This part spreads compressed air over the dish of a round suction cup, so that the flow draws a workpiece up. It screws into an aluminium body from the dish side.

Take the dish's flat floor, Ø26, as datum. Above it the body has a Ø21 chamber up to 1.5 mm, then an M14 × 0.75 thread up to 5 mm and a relief up to 6.5 mm. The supply enters from above through a G1/8 port, and the user's fitting can reach down to 6 mm. Below the datum, a cone opens to Ø85 at the rim, 3 mm down. The workpiece hangs 0.6 mm lower and must not be touched.

Use less than 400 L/min at 0.5 MPa, and withstand 0.75 MPa. Users must be able to loosen it through the port with a common tool, to clean out dust. Yearly need: 2,000.

I make it a mushroom of 6061-T6, turned from bar. The Ø24 head is 2.4 mm thick, so its face stays 0.6 mm behind the rim. The stem ends at 5.5 mm, 0.5 mm short of the fitting.

Six grooves in the back of the head, 1 × 0.9 mm, are closed by the floor. Their 5.4 mm² passes about 330 L/min. An even slit of that area would be only 0.07 mm high. The grooves are slanted, so that their recoil tightens the thread.

Three crossed slots, 2 mm wide and 11 mm long, open through the Ø9 neck into the chamber. They also take an 8 × 1.6 mm blade. Tightened to 3 N·m, the head presses with about 630 N, against 260 N from the proof pressure in the chamber. The head then bends at roughly 0.8 × 630 / 2.4² = 88 MPa.

Slots and grooves are open towards the stem, so one milling set-up cuts both.

CAD program (OpenSCAD, mm):

```openscad
// Nozzle 100.

$fn = 96;

thread_d = 14;  // M14x0.75, DIN 13

stem_h = 5.5;
neck_d = 9;
tip_chamfer = 0.5;
// They feed the chamber, and take an 11 x 2 slot's 8 x 1.6 blade through the port
slots = 3;
slot_w = 2;
slot_l = 11;
funnel_d = 5;

head_d = 24;
dish_h = 3;
chamber_d = 21;
jets = 6;
jet_h = 0.9;

head_chamfer = 0.3;
head_recess = 0.6;  // the nozzle's face lies this far behind the rim
chamber_h = 1.5;    // the body's ring chamber, and the nozzle's neck within it
jet_w = 1;
jet_start = 1;      // a jet's groove touches the chamber's circle, and starts this far along from there

head_h = dish_h - head_recess;
jet_arm = (chamber_d - jet_w) / 2;  // from the axis to a jet's centre line
face_z = -head_h;
eps = 0.01;

// A slot along x, centred, with its length between the centres of its ends
module slot(length, width) {
    hull()
        for (x = [-length / 2, length / 2])
            translate([x, 0]) circle(d = width);
}

module body() {
    rotate_extrude()
        polygon([
            [0, face_z],
            [head_d / 2 - head_chamfer, face_z],
            [head_d / 2, face_z + head_chamfer],
            [head_d / 2, 0],
            [neck_d / 2, 0],
            [neck_d / 2, chamber_h],
            [thread_d / 2, chamber_h],
            [thread_d / 2, stem_h - tip_chamfer],
            [thread_d / 2 - tip_chamfer, stem_h],
            [0, stem_h],
        ]);
}

difference() {
    body();

    // Crossed feed slots, whose ends open through the neck, and a funnel that leads the driver in
    linear_extrude(stem_h + eps)
        for (i = [0 : slots - 1])
            rotate(i * 180 / slots) slot(slot_l - slot_w, slot_w);
    translate([0, 0, stem_h - funnel_d / 2])
        cylinder(h = funnel_d / 2 + eps, r1 = 0, r2 = funnel_d / 2 + eps);

    // Jet grooves, which the dish's floor closes; they blow clockwise as seen from the back
    translate([0, 0, -jet_h])
        linear_extrude(jet_h + eps)
            for (i = [0 : jets - 1])
                rotate(i * 360 / jets)
                    translate([jet_start + head_d / 4, jet_arm])
                        slot(head_d / 2, jet_w);
}
```
